If a limit switch fails, the ball nuts of a four-screw lift must not run off the top of their screws, so each screw needs an end stop that takes 2.75 kN from its nut. The screw is 20 mm across and has an M6 thread, 13 mm deep, in its upper end, which is the datum. With the lift down, the stop stands in a 26 mm hole in the moving frame, and a plate covers that hole 7 mm above the datum, or 6 mm at the lower hard stop. 1,600 a year, indoors.

The stop only has to be wider than the screw and low enough for the plate above it. A 24 mm disc overhangs the 20 mm screw by 2 mm all round and keeps 1 mm of radial clearance in the frame's hole.

At 5 mm thick it stays 1 mm below the plate even at the lower hard stop. A raised screw head would not fit there, so the M6 screw is countersunk. The countersink is about 3.4 mm deep and leaves 1.6 mm of plain hole under it.

The nut presses on a ring of π/4 x (24² - 20²) = 138 mm², so 2.75 kN gives 20 MPa. The M6 screw, with 20.1 mm² of stressed area, sees 137 MPa from the same force, besides its tightening.

Mild steel is enough. The disc is laser-cut, countersunk and zinc plated.

The model, in build123d:

```python
"""Screw cap."""

from build123d import *

SCREW_CAP_D = 24
SCREW_CAP_T = 5
CLEAR = {3: 3.4, 4: 4.5, 5: 5.5, 6: 6.6, 8: 9}
UP = (Align.CENTER, Align.CENTER, Align.MIN)


def disc(d, z0, z1, mode=Mode.ADD):
    with Locations((0, 0, z0)):
        Cylinder(d / 2, z1 - z0, align=UP, mode=mode)


def sunk(size, places):
    """Countersunk holes for ISO 10642 screws."""
    with Locations(*places):
        CounterSinkHole(CLEAR[size] / 2, 1.12 * size, counter_sink_angle=90)


with BuildPart() as cap:
    disc(SCREW_CAP_D, 0, SCREW_CAP_T)
    sunk(6, [(0, 0, SCREW_CAP_T)])

result = cap.part
```
